This wall closes one end of a box of small winches behind a robot's chest; the box has two such ends, so two a year. It joins four beams of 10 x 19 mm section, whose centres lie 5 and 95 mm from the front edge and 9.5 and 134.5 mm from the bottom. It carries six gear motors, 22 mm in diameter and 62 mm long, each with a 10 mm pilot and two M2 threads 17 mm apart. Outside, each motor turns a spool with a 24 mm winding and 28 mm rims, 3 mm off the wall. Every line leaves its spool's rear side straight up, at up to 12 N, to a guide block near the top. The block has two M3 threads, 22 and 64 mm from the front edge and 119 mm from the bottom.

Six lines must rise side by side without rubbing on the spools above. The motors stand in two columns of three, 33 mm apart in height, and each lower one is set 4 mm further back. Its line then passes the rim above with 2 mm to spare.

The wall is 4.76 mm sheet of 6061-T6, 100 x 144 mm, flush with the beams. The M2 x 8 screws reach 3.2 mm into the motors, and their 2 mm heads stay 1 mm clear of the spools.

The outline and the 10.2 mm pilot holes are laser cut; the small screw holes are drilled, because they need a clean round wall. Every hole goes straight through, without a counterbore, so the same piece fits either end of the box. Four M4 screws hold it to the beams, and two M3 holes take the guide block.

The part in FreeCAD (millimetres):

```python
"""Box side. One piece for both sides: every hole goes straight through.

The origin lies in the robot's neck; x points out of the box, y to the rear and z up. The wall's inner face is at x = 122,
its front edge at y = 76 and its bottom at z = -96.
"""

import FreeCAD as App
import Part
from FreeCAD import Vector

BOX_HALF, BOX_Y, BOX_T, BEAM_T, BEAM_H = 122, (76, 176), 4.76, 10, 19
BOX_Z = (-96, 48)
SPOOL_SPOTS = [(y + 4 * row, -5 - 33 * row) for y in (101, 144) for row in range(3)]
HOLDER_Z = (18, 28)
CLEARANCE = {2: 2.4, 3: 3.4, 4: 4.5}
X = Vector(1, 0, 0)


def middle(span):
    return (span[0] + span[1]) / 2


FACE_MOTOR_PILOT_D, FACE_MOTOR_THREAD, FACE_MOTOR_HOLES = 10, 2, (8.5, -8.5)
BEAM_LEVELS = (BOX_Z[0] + BEAM_H / 2, BOX_Z[1] - BEAM_H / 2)
BEAM_SPOTS = [(y, z) for y in (BOX_Y[0] + BEAM_T / 2, BOX_Y[1] - BEAM_T / 2) for z in BEAM_LEVELS]
HOLDER_SPOTS = [(y, middle(HOLDER_Z)) for y in (98, 140)]


def bore(y, z, d):
    """A cutter for a hole straight through the wall."""
    return Part.makeCylinder(d / 2, BOX_T + 2, Vector(BOX_HALF - 1, y, z), X)


plate = Part.makeBox(BOX_T, BOX_Y[1] - BOX_Y[0], BOX_Z[1] - BOX_Z[0], Vector(BOX_HALF, BOX_Y[0], BOX_Z[0]))
plate = plate.makeFillet(2, [e for e in plate.Edges if abs(e.Length - BOX_T) < 1e-6])

holes = []
for y, z in SPOOL_SPOTS:
    holes.append(bore(y, z, FACE_MOTOR_PILOT_D + 0.2))
    holes += [bore(y + offset, z, CLEARANCE[FACE_MOTOR_THREAD]) for offset in FACE_MOTOR_HOLES]
holes += [bore(y, z, CLEARANCE[4]) for y, z in BEAM_SPOTS]
holes += [bore(y, z, CLEARANCE[3]) for y, z in HOLDER_SPOTS]

result = plate.cut(holes)
Part.show(result)
```
